- One sheet of a stator tooth. Twelve such teeth form a ring, 75 mm long, round an eight-pole rotor at up to 3,000 rpm.
- Datum: motor axis, tooth along x.
- Rotor: 26 mm diameter, 0.4 mm running gap. Ring outside: 48.08 mm, for a shrink fit in the housing.
- Each tooth is wound before the ring is closed: 55 turns of wire up to 0.513 mm thick, over 0.15 mm film.
- Plastic end caps grip with a 1.34 mm square peg at x = 22.
- A 2 mm pin in the housing reaches 0.6 mm inside a 48 mm bore, in line with one tooth.
- The closed ring is welded on its outside; no weld may stand proud.
- Gap field about 1 T.
- 8.82 million sheets a year.

The field alternates at 3,000/60 × 4 = 200 Hz, which 0.5 mm M400-50A sheet handles at moderate loss. This number of sheets calls for a progressive die.

Each sheet is a 30° segment. The tooth is 3.8 mm wide and carries about 1.0 × 7.0/3.8 = 1.8 T, close to saturation. A wider tooth would take room from the copper. The 5.8 mm tip keeps the wire in and leaves slot mouths of about 1.2 mm.

A round tongue of 0.45 mm radius on one seam meets a groove on the other with 0.03 mm of play, so the teeth line up as the ring closes. Notches at the outer corners keep the weld below the surface.

The 1.3 mm peg hole and the 2.1 mm pin groove both lie on the tooth's middle line. There the flux parts to left and right, so they disturb it least. Every sheet has the groove, so any tooth can take the pin.

The part in CadQuery (millimetres):

```python
"""Stator lamination. One sheet of a segment, about +x: tooth, tip and yoke, with a tongue on one seam, a groove on the other, notches for the welds and one for the stator pin."""

from math import cos, radians, sin, tan
import cadquery as cq

DOWEL_SLIP = 2.1
TEETH = 12
SHEET_T = 0.5
TOOTH_PITCH = 360 / TEETH
STATOR_OD, STATOR_BORE = 48.08, 26.8  # the shrink fit is still 0.02 tight with the case at 125 C
TOOTH_W, TIP_W, TIP_X, YOKE_X, SLOT_R, PIN_GROOVE_X = 3.8, 5.8, 14.2, 21.3, 0.3, 23.35
TONGUE_AT, TONGUE_R, TONGUE_PLAY, WELD_NOTCH_R = 22.85, 0.45, 0.03, 0.4
PEG_X = 22
PEG_HOLE_W = 1.3
PEG_R = 0.3


def polar(r, angle):
    return r * cos(radians(angle)), r * sin(radians(angle))


half = TOOTH_PITCH / 2
side = [(STATOR_BORE / 4, TIP_W / 2), (TIP_X, TIP_W / 2), (TIP_X, TOOTH_W / 2), (YOKE_X, TOOTH_W / 2),
        (YOKE_X, YOKE_X * tan(radians(half))), polar(STATOR_OD, half)]

ring = cq.Workplane("XY").circle(STATOR_OD / 2).circle(STATOR_BORE / 2).extrude(SHEET_T)
peg_hole = (
    cq.Workplane("XY")
    .box(PEG_HOLE_W, PEG_HOLE_W, SHEET_T, centered=(True, True, False))
    .edges("|Z").fillet(PEG_R)
    .translate((PEG_X, 0, 0))
)
pin_groove = (
    cq.Workplane("XY")
    .box(DOWEL_SLIP, DOWEL_SLIP, SHEET_T, centered=(False, True, False))
    .edges("|Z").fillet(PEG_R)
    .translate((PIN_GROOVE_X, 0, 0))
)

tongue = cq.Workplane("XY").moveTo(*polar(TONGUE_AT, half)).circle(TONGUE_R).extrude(SHEET_T)
groove = cq.Workplane("XY").moveTo(*polar(TONGUE_AT, -half)).circle(TONGUE_R + TONGUE_PLAY).extrude(SHEET_T)
weld_notches = (
    cq.Workplane("XY")
    .pushPoints([polar(STATOR_OD / 2, half), polar(STATOR_OD / 2, -half)])
    .circle(WELD_NOTCH_R)
    .extrude(SHEET_T)
)

lamination = (
    cq.Workplane("XY")
    .polyline([(x, -y) for x, y in side] + side[::-1]).close()
    .extrude(SHEET_T)
    .edges("|Z").filter(lambda e: abs(e.Center().y) < TIP_W / 2 - SLOT_R).fillet(SLOT_R)
    .intersect(ring)
    .union(tongue)
    .cut(groove)
    .cut(weld_notches)
    .cut(peg_hole)
    .cut(pin_groove)
)

result = lamination
```
